- Folding shelf for keyboard and touch pad under a machine's monitor; slopes 19 degrees towards the operator.
- Datum: the folding axis, and the left screw pair.
- It lies on a stiff bearer plate whose top is 7 mm below the axis, 8 to 116 mm in front of it, from −12 to 508 mm across. M3 screws from above at 0 and 496 mm, 20 and 34 in front.
- Keyboard: −21 to 414 across, 15 to 130 in front, 8.5 mm thick over its keys. Touch pad: 418 to 558, 27 to 132 in front. Both are stuck on, over some of the screws.
- Folded up, the monitor's face stands 7 mm above the axis, measured square to the shelf.
- A hand may lean on it with 150 N. 60 a year.

The bearer carries the hinges' load, so the shelf can be thin: 2 mm 5052-H32 sheet, which folds without cracking, anodised black. It is 585 mm long, enough for keyboard and pad side by side.

On the right it runs 53 mm past the bearer. With 150 N at the very edge, 150 x 53 / (108 x 2² / 6) gives 110 MPa, below what this sheet stands before it yields.

Two lips, each 55 mm wide, fold up in front of the keyboard's ends and keep it from sliding off the slope if the glue lets go. They reach 4 mm above the axis, so 3 mm stays free to the monitor when the shelf is folded up. In front of the pad the edge is flat, for the wrist.

Keyboard and pad cover screws, so the four M3 holes are countersunk to 6.8 mm and the heads lie flush.

The part in FreeCAD (millimetres):

```python
"""Desk. x from the monitor's middle, which is 242 to the right of the left screw pair; y to the back and z square to the shelf, both from the folding axis."""

import math
import FreeCAD as App
import Part
from FreeCAD import Vector

MONITOR_X = -364
KNUCKLE_L = 12
FOLD_XS = (-612, -116)
DESK_T, DESK_TOP, DESK_X, DESK_Y, DESK_LIP, DESK_LIP_XS = 2, -5, (-630, -45), (-130, -8), 11, ((-630, -575), (-246, -191))
CLEARANCE = {2: 2.4, 2.5: 2.9, 3: 3.4, 4: 4.5, 5: 5.5, 6: 6.6, 8: 9, 10: 11}


def grid(xs, ys, z):
    return [Vector(x, y, z) for x in xs for y in ys]


def countersunk(thread, points, depth):
    """Cutters for countersunk clearance holes, down from the points."""
    d, mouth = CLEARANCE[thread], round(2.24 * thread + 0.05, 1)
    sink = (mouth - d) / 2
    cutters = []
    for point in points:
        cutters.append(Part.makeCylinder(d / 2, depth, point - Vector(0, 0, depth)))
        cutters.append(Part.makeCone(d / 2, mouth / 2, sink, point - Vector(0, 0, sink)))
    return cutters


def flange(start, end, high, t):
    """A right-angle flange, inside radius t, on the edge start to end of a level sheet, which lies to the left of that edge."""
    along = (end - start).normalize()
    out = along.cross(Vector(0, 0, 1))

    def at(x, z):
        return start + out * x + Vector(0, 0, z)

    def bend(r):
        return Part.Arc(at(0, 2 * t - r), at(r * math.sin(math.pi / 4), 2 * t - r * math.cos(math.pi / 4)), at(r, 2 * t)).toShape()

    section = Part.Wire([
        bend(2 * t),
        Part.LineSegment(at(2 * t, 2 * t), at(2 * t, high)).toShape(),
        Part.LineSegment(at(2 * t, high), at(t, high)).toShape(),
        Part.LineSegment(at(t, high), at(t, 2 * t)).toShape(),
        bend(t),
        Part.LineSegment(at(0, t), at(0, 0)).toShape(),
    ])
    return Part.Face(section).extrude(end - start)


DESK_SCREW_YS = (-20, -34)
DESK_HOLES = countersunk(3, grid([x + KNUCKLE_L / 2 - MONITOR_X for x in FOLD_XS], DESK_SCREW_YS, DESK_TOP), DESK_T)

(left, right), (front, back) = [x - MONITOR_X for x in DESK_X], DESK_Y
under = DESK_TOP - DESK_T
lips = [[x - MONITOR_X for x in span] for span in DESK_LIP_XS]
outline = [(left, front), (lips[0][1], front), (lips[0][1], front + 8), (lips[1][0], front + 8), (lips[1][0], front), (lips[1][1], front), (lips[1][1], front + 5),
           (lips[1][1] + 3, front + 5), (lips[1][1] + 3, front - 2 * DESK_T), (right, front - 2 * DESK_T), (right, back - 18), (FOLD_XS[1] + 20 - MONITOR_X, back - 18),
           (FOLD_XS[1] + 20 - MONITOR_X, back), (left, back)]
wire = Part.makePolygon([Vector(x, y, under) for x, y in outline + outline[:1]])
desk = Part.Face(wire).extrude(Vector(0, 0, DESK_T))
corners = [e for e in desk.Edges if e.CenterOfMass.x > right - 0.01 and abs(e.Length - DESK_T) < 0.01]
desk = desk.makeFillet(3, corners)

flanges = [flange(Vector(start, front, under), Vector(end, front, under), DESK_LIP, DESK_T) for start, end in lips]
desk = desk.multiFuse(flanges).removeSplitter()
for hole in DESK_HOLES:
    desk = desk.cut(hole)

result = desk.removeSplitter()
Part.show(result)
```
